- Carries rotor, fan and governor of a 249 W dryer motor, and drives a belt pulley and a blower. 1,500,000 a year.
- Sizes from the core's middle, pulley end positive.
- Oiled bronze bearings, 12.74 mm bore: 57.7 to 77.7 mm, both ends.
- Pressed on: rotor core, bore 12.86 mm, ±12.8 mm; governor, 12.81 mm at its tightest, at 19 mm; fan, 12.71 mm at its tightest, at -43.5 mm. The last two slide on over the journals.
- Pulley, 14.7 mm long: against a shoulder at 101 mm, 3/8-24 right-hand; belt pull 220 N at 107.8 mm.
- Blower: shoulder at -119 mm, 3/8-24 left-hand, on a shaft end 11 mm long.
- A 7/16 inch (11.11 mm) spanner must hold the shaft between the blower-end bearing and the blower.
- Torque 1.38 N m.

Bending by the belt is the main load: 220 N at 40.1 mm from the bearing's middle gives 44 MPa in a 12.7 mm shaft, and 30 MPa in the 8 mm thread relief at the pulley's shoulder. C45 carries that easily and grinds to a good journal.

Core, governor and fan press on, so there are no shoulders between the journals, only knurled seats ground to 12.9 mm for core and governor and 12.8 mm for the fan. The largest diameter is 12.9 mm, so it turns from 13 mm bar with hardly any waste. The knurls carry the torque without keys.

Both ends step down to 9.53 mm threads, each with a 2.2 mm relief so that pulley and blower seat squarely. Centre holes locate it for grinding.

The spanner flat runs from -102 to -91 mm and leaves 11.05 mm to the opposite side. Two shallow grooves cross that stretch. The finish is blackened.

CAD program (FreeCAD, mm):

```python
"""Shaft."""

import math
import FreeCAD as App
import Part
from FreeCAD import Vector

SHEET, SHEETS = 0.8, 32
FACE = SHEET * SHEETS / 2
SHAFT_D, SEAT_D, FAN_SEAT_D, CENTRE_DEPTH = 12.7, 12.9, 12.8, 2.5  # the seats, over their knurls, and the centre holes
THREAD_D = 9.53
RELIEF_D = 8
RELIEF_L = 2.2
BLOWER_TIP, BLOWER_SEAT, PULLEY_SEAT, PULLEY_TIP = -130, -119, 101, 114.5
FLAT_X, FLAT_FROM, FLAT_TO = -4.7, -102, -91  # for a 7/16 inch spanner
WAISTS, WAIST_W, WAIST_DEPTH = (-100.6, -93.4), 4.8, 0.6
FAN_TOP = 50
FAN_GRIP = 38
GUIDE_GRIP = 25


def lean(length, angle):
    return length * math.tan(math.radians(angle))


def shaft_end(seat, tip):
    """Profile of a threaded end, from its shoulder to the tip."""
    way, r = math.copysign(1, tip), SHAFT_D / 2
    return [(r, seat - way), (r - 0.8, seat), (RELIEF_D / 2, seat), (RELIEF_D / 2, seat + way * RELIEF_L), (THREAD_D / 2, seat + way * (RELIEF_L + 0.8)),
            (THREAD_D / 2, tip - way * 1.2), (THREAD_D / 2 - 1.2, tip), (lean(CENTRE_DEPTH, 30), tip), (0, tip - way * CENTRE_DEPTH)]


SEATS = [(FAN_SEAT_D, -FAN_TOP, -FAN_GRIP), (SEAT_D, -FACE, GUIDE_GRIP)]  # knurled, their crests ground to size; drawn plain

r = SHAFT_D / 2
waists = [p for z in WAISTS for p in ((r, z - WAIST_W / 2), (r - WAIST_DEPTH, z - 0.5), (r - WAIST_DEPTH, z + 0.5), (r, z + WAIST_W / 2))]
seats = [p for d, start, end in SEATS for p in ((r, start), (d / 2, start), (d / 2, end), (r, end))]
profile = shaft_end(BLOWER_SEAT, BLOWER_TIP)[::-1] + waists + seats + shaft_end(PULLEY_SEAT, PULLEY_TIP)
outline = Part.makePolygon([Vector(x, 0, z) for x, z in profile + profile[:1]])
shaft = Part.Face(outline).revolve(Vector(0, 0, 0), Vector(0, 0, 1), 360)

# spanner flat
flat = Part.makeBox(FLAT_X + SHAFT_D, 2 * SHAFT_D, FLAT_TO - FLAT_FROM, Vector(-SHAFT_D, -SHAFT_D, FLAT_FROM))

result = shaft.cut(flat)
Part.show(result)
```
